Just above the heel, a child's lower leg, about 55 mm wide, has to be kept from moving backward between the two shank bars of a walking exoskeleton. The bars' inner faces are 78 mm apart, and each has an M4 thread in line with the ankle axis, 76 mm above the floor. The bars are 24 mm wide, centred on that axis. There is free height from 65 to 88 mm, and a moving drive comes as close as 42 mm behind the ankle axis. The leg can push back with 240 N. Make 60 a year, soft enough to lie behind a child's leg.

A sling does this better than a rigid cup, because it takes the shape of the leg. I cut it from 2 mm fabric, 20 mm wide, which fits the free height with a little to spare.

It lies against the inner faces of both bars and passes behind the leg on corners of 20 mm radius. Empty, its rear face lies 26.6 mm behind the ankle axis, but under load it doesn't stay there, so I set the strap by its length: 110 mm between the holes. A strap of 128.5 mm, whose rear face lies at 41 mm when empty, just ahead of the drive, would draw tight round a 55 mm leg and let the rear face back to about 47 mm, 5 mm into the drive's path, where the child's leg could be pinched. With 110 mm it reaches about 37 mm round the leg, and even drawn to a point only √(55² − 38²) + 1 = 41 mm. One M4 screw on each side goes through a 4.5 mm hole. Each side carries half of 240 N; the strap slants inward by 32°, so its pull is 120 / cos 32° = 142 N, and across the hole that is 142 / (15.5 × 2) = 4.6 MPa.

The strap doesn't end at the screws. It runs on forward and turns outward round the front of each bar, so each hole has about 40 mm of fabric ahead of it and can't tear out at an end. Flat, it is about 192 mm long.

The model, in FreeCAD:

```python
"""Heel strap. y runs backward from the ankle axis; z = 0 is the height of the screws, 76 mm above the floor."""

import math
import FreeCAD as App
import Part
from FreeCAD import Vector

CLEAR = {3: 3.4, 4: 4.5, 5: 5.5}
STRAP_T = 2
SHANK_GAP = 78


def rounding(before, corner, after):
    """Start, middle and end of the arc at a corner (x, y, radius)."""
    here = Vector(*corner[:2])
    if len(corner) < 3:
        return here, here, here
    back, on = (Vector(*before[:2]) - here).normalize(), (Vector(*after[:2]) - here).normalize()
    half = back.getAngle(on) / 2
    reach = corner[2] / math.tan(half)
    return here + back * reach, here + (back + on).normalize() * (corner[2] / math.sin(half) - corner[2]), here + on * reach


def outline(*points):
    """A face through corners (x, y) or (x, y, radius)."""
    arcs = [rounding(points[k - 1], point, points[(k + 1) % len(points)]) for k, point in enumerate(points)]
    edges = []
    for k, (start, middle, end) in enumerate(arcs):
        if (arcs[k - 1][2] - start).Length > 1e-6:
            edges.append(Part.LineSegment(arcs[k - 1][2], start).toShape())
        if (end - start).Length > 1e-6:
            edges.append(Part.Arc(start, middle, end).toShape())
    return Part.Face(Part.Wire(edges))


def ribbon(path, thickness):
    """The section of a bent sheet or strap about its middle line of corners (x, y, radius)."""
    points = [Vector(*point[:2]) for point in path]
    ways = [(b - a).normalize() for a, b in zip(points, points[1:])]
    sides = {1: [], -1: []}
    for point, corner, before, after in zip(points, path, ways[:1] + ways, ways + ways[-1:]):
        out = Vector(-before.y - after.y, before.x + after.x, 0) * (1 / (1 + before.dot(after)))
        for side, edge in sides.items():
            at = point + out * (side * thickness / 2)
            edge.append((at.x, at.y, *[r - side * math.copysign(thickness / 2, before.cross(after).z) for r in corner[2:]]))
    return outline(*sides[-1], *reversed(sides[1]))


# 110 between the holes, so that a loaded leg can't draw the strap back into the drive
HALF = (SHANK_GAP - STRAP_T) / 2
HEEL_STRAP_PATH = [(-62, -24), (-38, -17, 4), (-HALF, 25.6, 20), (HALF, 25.6, 20), (38, -17, 4), (62, -24)]

strap = ribbon(HEEL_STRAP_PATH, STRAP_T).extrude(Vector(0, 0, 20))
strap.translate(Vector(0, 0, -10))
hole = Part.makeCylinder(CLEAR[4] / 2, 2 * SHANK_GAP, Vector(-SHANK_GAP, 0, 0), Vector(1, 0, 0))

result = strap.cut(hole)
Part.show(result)
```
